The front door of a medical cart opens by a recessed handle. The recess exists; what is missing is the bar that fingers close round. 120 a year.

Datum: the recess's centre on the door's outer face, x across, y up, z outward. The recess is about 118 mm wide at the face and narrows to about 107 mm wide and 61 mm high at z = −7. Its floor is at z = −26 and 3 mm thick, with two 3.4 mm holes at x = ±36, y = 0, reached from behind.

The door is held shut only by a magnet, but people will drag the cart by this bar: allow 100 N straight out, at the middle. Fingers must get in from above and below. It may stand up to 8 mm proud of the door. Gloved hands use it, and it is wiped with disinfectant.

A hand needs depth behind the bar and height on both sides of it. The bar's back lies at z = −7, which leaves 19 mm to the floor. At 14 mm wide it leaves about 23 mm above and below.

Before rounding it is 110 mm long in front and 104 mm at the back, so its slanted ends follow the narrowing recess, with about 1 mm to spare at the back. The front is crowned and stands 5 mm proud in the middle, with its long edges rounded by 2 mm.

Fingers pull on the two long edges at the back with up to 100 N, and sharp ones would cut into them. These are rounded by 1.5 mm, which leaves 11 mm flat for the 10 mm legs. The front's short end edges stand 1 mm proud, where sharp ones can snag a glove, so each end is rounded by 1 mm all round.

Two 10 mm legs reach down to the floor. Each has a 2.3 mm hole, 12 mm deep, for a 2.9 mm tapping screw from behind, so no screw shows.

Between legs 72 mm apart, 100 N bends the middle with 1,800 N mm. The section there is 14 x 12 mm with rounded edges, which gives about 6 MPa, little for PA12. Bar and legs are printed as one piece and painted.

CAD program (FreeCAD, mm):

```python
"""Grip bar."""

import FreeCAD as App
import Part
from FreeCAD import Vector

PILOT = {2.9: 2.3, 4.2: 3.3}  # holes for tapping screws
GRIP = (122, 76)
GRIP_DEPTH = 26
GRIP_BAR = 14
GRIP_LEGS = 72


def holes(part, points, d, z, depth, add=False):
    """Round holes along z, from z up by depth (down, if negative); with add, bosses."""
    cylinders = [
        Part.makeCylinder(d / 2, abs(depth), Vector(x, y, min(z, z + depth)))
        for x, y in points
    ]
    shape = part.multiFuse(cylinders) if add else part.cut(cylinders)
    return shape.removeSplitter()


def bosses(part, points, d, z, height):
    return holes(part, points, d, z, height, add=True)


def grip_legs():
    return [(-GRIP_LEGS / 2, 0), (GRIP_LEGS / 2, 0)]


half = GRIP[0] / 2 - 6
side = GRIP_BAR / 2
outline = Part.makePolygon([
    Vector(-half, -side, 1),
    Vector(-half + 3, -side, -7),
    Vector(half - 3, -side, -7),
    Vector(half, -side, 1),
])
arc = Part.Arc(Vector(half, -side, 1), Vector(0, -side, 5), Vector(-half, -side, 1))
profile = Part.Face(Part.Wire(outline.Edges + [arc.toShape()]))
part = profile.extrude(Vector(0, GRIP_BAR, 0))

part = part.makeFillet(2, [e for e in part.Edges if isinstance(e.Curve, Part.Circle)])
back = [
    e for e in part.Edges
    if abs(e.CenterOfMass.z + 7) < 0.01 and abs(abs(e.CenterOfMass.y) - side) < 0.01
]
part = part.makeFillet(1.5, back)  # the back's long edges, on which fingers pull
left, *_, right = sorted(part.Faces, key=lambda f: f.CenterOfMass.x)
part = part.makeFillet(1, left.Edges + right.Edges)  # all round each end, which could snag a glove
part = bosses(part, grip_legs(), 10, -GRIP_DEPTH, GRIP_DEPTH - 6)
part = holes(part, grip_legs(), PILOT[2.9], -GRIP_DEPTH, 12)

result = part
Part.show(result)
```
